Stacked 165 mm high, these sheets form the stator core of an eight-pole servo motor, with twelve coils that each surround one tooth and a peak flux of about 2.3 mWb a tooth at 200 Hz; 990,000 are needed a year. From the shaft's axis, the rotor is 66.6 mm across; the aluminium body has a 122 mm bore, must grip the core with the body at 110 °C and the core at 120 °C, and carries a 3 mm pin at the bottom whose tip lies 59.9 mm out. Each coil has 24 turns of two 1.12 mm wires, laid by a needle 2.2 mm thick that enters from the bore, and an insulator on each end has three 2.9 mm pegs on a 114 mm circle, 120 degrees apart, whose spacing scatters by 0.3 mm.

Flux at 200 Hz asks for thin insulated sheet, so the part is stamped from 0.5 mm M400-50A strip with a phosphate film.

The teeth are 9.5 mm wide: 2.3 mWb over 9.5 by 165 mm is 1.47 T. The yoke carries most when two neighbouring teeth stand at 87% of that flux, one inward and one outward, and the next tooth has none. Two thirds of it, 1.33 mWb, then takes the short way between the two, at about 1.32 T where the yoke is 6.1 mm deep and 1.5 T at the slots' corners, where 5.4 mm is left: about as much as in the teeth. The 68 mm bore leaves a 0.7 mm running gap. The 3 mm slot mouths pass the needle.

The outside is 122.2 mm, 0.2 mm over the body's bore, and 0.09 mm of that is left when hot. A notch 3.2 mm wide runs on the body's pin and clears its tip by 0.3 mm.

The pegs go into three radial slots of 3 by 3.8 mm. Their flanks centre the insulator, and their length takes up its scatter. Slots and notch lie behind teeth, where the flux parts and the yoke has least to carry.

CAD program (CadQuery, mm):

```python
"""Stator lamination."""

import math
import cadquery as cq

STATOR_SEAT = 122
SHEET = 0.5
PUNCH_CORNER = 0.25
STATOR_FIT = 0.2  # shrink fit: 0.09 of it is left with the housing at 110 C and the stack at 120 C
STATOR_D, STATOR_BORE, SLOTS, TOOTH_W = STATOR_SEAT + STATOR_FIT, 68, 12, 9.5
SLOT_MOUTH, TIP_END, SHOE_END, SLOT_BOTTOM, SLOT_CORNER = 3, 35.2, 36.6, 55, 1
HALF_SLOT = 180 / SLOTS
STACK_NOTCH_W = 3.2
STACK_NOTCH_ROOT = 59.6
PEGS = 3
PEG_CIRCLE = 114
PEG_SLOT_W, PEG_SLOT_L = 3, 3.8  # radial: the flanks centre and clock a former, and the length takes up the scatter of its shrinkage


def mirrored(half):
    """A closed outline from its half above the x axis."""
    return half + [(x, -y) for x, y in reversed(half)]


def slot_half_width(radial):
    """From a slot's middle to the side of the tooth, at that distance along the slot."""
    return radial * math.tan(math.radians(HALF_SLOT)) - TOOTH_W / 2 / math.cos(math.radians(HALF_SLOT))


def slot_outline():
    """A slot along +x, open to the bore."""
    return mirrored([
        (STATOR_BORE / 2 - 2, SLOT_MOUTH / 2),
        (TIP_END, SLOT_MOUTH / 2),
        (SHOE_END, slot_half_width(SHOE_END)),
        (SLOT_BOTTOM, slot_half_width(SLOT_BOTTOM)),
    ])


sheet = (
    cq.Workplane("XY")
    .circle(STATOR_D / 2)
    .circle(STATOR_BORE / 2)
    .polarArray(PEG_CIRCLE / 2, 0, 360, PEGS)  # for the stacking pins, and then the formers' pegs
    .slot2D(PEG_SLOT_L, PEG_SLOT_W)
    .extrude(SHEET)
)

slot = (
    cq.Workplane("XY")
    .polyline(slot_outline())
    .close()
    .extrude(SHEET)
    .edges("|Z")
    .edges(">X")
    .fillet(SLOT_CORNER)
)
for k in range(SLOTS):
    sheet = sheet.cut(slot.rotate((0, 0, 0), (0, 0, 1), HALF_SLOT + k * 360 / SLOTS))

# runs on the housing's pin
notch = (
    cq.Workplane("XY")
    .center(0, -STACK_NOTCH_ROOT - STACK_NOTCH_W / 2)
    .rect(STACK_NOTCH_W, STACK_NOTCH_W)
    .extrude(SHEET)
    .edges("|Z")
    .fillet(PUNCH_CORNER)
)

result = sheet.cut(notch)
```
